Please design the link that joins the two heads of a swallowed capsule. Each capsule has four, at 90° round its axis, so we need 200 a year.

The links let the heads come 6 mm closer, keep them in line, and push them apart again. Don't count on any other spring. At full squeeze magnets in the heads attract with 0.32 N; the four links together must push with at least 0.5 N there. They should start to fold under an outside pull of 0.35 N.

Datum: the capsule's axis, and the middle between the heads when relaxed. Each head offers a flat pad 5 mm from the axis, 6 mm wide, from 8 to 12.5 mm from the middle. It has a keyway 2.1 mm wide and 0.3 mm deep, from 8 to 11 mm. The link is bonded there.

A flex strip passes under one link, up to 6.7 mm from the axis between the heads. When relaxed, all must pass a 22 mm ring. The link touches the stomach's lining and works in its fluid, so nothing may slide or rust.

Hinge and spring can be the same piece of elastomer. I take TPU of 65 Shore A, 4.5 MPa, with three notched hinges of 0.6 mm web across the 6 mm width.

By 2Ebt^2.5/(9π√R), the middle hinge (R 0.7) has 0.64 N mm/rad and the end hinges (R 0.5) 0.75. At 6 mm of stroke they turn 67° and 34°, and four links push with about 0.59 N. A 0.5 mm web would give 0.37 N, too little. The starting force needs a test.

The beams are 2 mm thick at the middle and taper to about 1 mm, so that the webs do most of the bending. The middle hinge lies 1.9 mm further out than the end ones, which makes the link fold outward.

Each 0.9 mm tab is folded back under its beam, so the link is no longer than the pads reach: 25 mm. Keys 0.25 mm high place it. Moulded on its side, it has every notch and slit along the mould's pull.

The part in build123d (millimetres):

```python
"""Side link. Two tapered beams, three circular flexure hinges and two keyed tabs in one moulding. x = 0 is the tabs' bonded face."""

from build123d import *

LINK_LENGTH, LINK_WIDTH = 25, 6
END_ACROSS, WAIST_ACROSS = 15, 18.6
PAD_ACROSS = 10
TAB_LENGTH, TAB_THICK = 4.5, 0.9
KEY_LENGTH, KEY_WIDTH, KEY_HEIGHT = 3, 2, 0.25  # under each tab; the magnets' pull holds it against the end of its keyway
WEB = 0.6
MIDDLE_NOTCH_R, END_NOTCH_R = 0.7, 0.5
BEAM_THICK = WEB + 2 * MIDDLE_NOTCH_R
PAD_START = LINK_LENGTH / 2 - TAB_LENGTH

half, end, waist = LINK_LENGTH / 2, (END_ACROSS - PAD_ACROSS) / 2, (WAIST_ACROSS - PAD_ACROSS) / 2
slit, slit_end = TAB_THICK + 2 * END_NOTCH_R, half - WEB - 2 * END_NOTCH_R
with BuildPart() as link:
    with BuildSketch():
        with BuildLine():
            ThreePointArc((end, -half), (waist, 0), (end, half))
            for way in (1, -1):
                Polyline((end, way * half), (0, way * half), (0, way * PAD_START), (TAB_THICK, way * PAD_START), (TAB_THICK, way * slit_end))
                ThreePointArc((TAB_THICK, way * slit_end), (slit - END_NOTCH_R, way * (slit_end + END_NOTCH_R)), (slit, way * slit_end))
                Line((slit, way * slit_end), (waist - BEAM_THICK, 0))
        make_face()
        with Locations((waist, 0), (waist - BEAM_THICK, 0)):
            Circle(MIDDLE_NOTCH_R, mode=Mode.SUBTRACT)
        with Locations((slit - END_NOTCH_R, half), (slit - END_NOTCH_R, -half)):
            Circle(END_NOTCH_R, mode=Mode.SUBTRACT)
    extrude(amount=LINK_WIDTH / 2, both=True)
    with GridLocations(0, 2 * PAD_START + KEY_LENGTH, 1, 2):
        Box(KEY_HEIGHT, KEY_LENGTH, KEY_WIDTH, align=(Align.MAX, Align.CENTER, Align.CENTER))

result = link.part
```
